This blade wipes the floor behind a scrubber and seals the suction space ahead of it.

- It lies against a metal face curved to a 693 mm radius, and must dry a path 850 mm wide.
- Height datum: the floor. The face begins 16 mm up; a rim above leaves room for a blade up to 44.5 mm.
- Five pins, 6 mm in diameter, stand out of the face 26 mm up, at 0, ±13.6 and ±28° on the curve.
- A steel band presses on the blade from behind, from 19 mm up to 44 mm.
- The holder can be set down by up to 6 mm, so that the lower edge folds back and wipes.
- The operator changes it by hand, and wants more than one edge from it.
- Water, detergent and grit; 1,500 a year, plus spares.

The blade bends to the curve by itself, so it can be cut flat: a strip 4 mm thick, 44 mm high and about 910 mm long. Bent round, it measures 850 mm over its ends. A steel-rule die cuts outline and slots in one stroke, which also suits spares.

Natural rubber wipes cleanly and resists grit, but oil swells it; oily floors shorten its life.

The band leaves the lowest 19 mm free to fold. Four millimetres is thin enough to bend round the curve and stiff enough to press on the floor.

The five slots are 6 mm high, so the pins fix the height. They are 12 mm wide, which forgives stretch when it is hooked on by hand.

The pattern is symmetrical about the middle. Turned end for end, the blade offers its second lower edge.

The model, in CadQuery:

```python
"""Rear blade."""

import math
import cadquery as cq


def cos(degrees):
    return math.cos(math.radians(degrees))


def sin(degrees):
    return math.sin(math.radians(degrees))


REAR_ARC = (-245, 693)
BLADE_END = 37.6
BLADE_TOP = 44
BLADE_T = 4
BLADE_SQUEEZE = 0.3
BLADE_R = REAR_ARC[1] - BLADE_SQUEEZE
BAND_R = BLADE_R + BLADE_T
BLADE_PINS = (-28, -13.6, 0, 13.6, 28)
PIN_Z = 26
PIN_D = 6
BLADE_SLOT = (12, PIN_D, 2)


def on_arc(arc, angle, radius):
    return (arc[0] + radius * cos(angle), radius * sin(angle))


def window(arc, angle, radius, z, width, height, r):
    """A slot through a curved strip."""
    return (
        cq.Workplane("XY")
        .box(16, width, height)
        .edges("|X")
        .fillet(r)
        .rotate((0, 0, 0), (0, 0, 1), angle)
        .translate((*on_arc(arc, angle, radius), z))
    )


part = (
    cq.Workplane("XY")
    .moveTo(*on_arc(REAR_ARC, -BLADE_END, BLADE_R))
    .lineTo(*on_arc(REAR_ARC, -BLADE_END, BAND_R))
    .threePointArc(on_arc(REAR_ARC, 0, BAND_R), on_arc(REAR_ARC, BLADE_END, BAND_R))
    .lineTo(*on_arc(REAR_ARC, BLADE_END, BLADE_R))
    .threePointArc(on_arc(REAR_ARC, 0, BLADE_R), on_arc(REAR_ARC, -BLADE_END, BLADE_R))
    .close()
    .extrude(BLADE_TOP)
)
for angle in BLADE_PINS:
    part = part.cut(window(REAR_ARC, angle, BLADE_R, PIN_Z, *BLADE_SLOT))

result = part
```
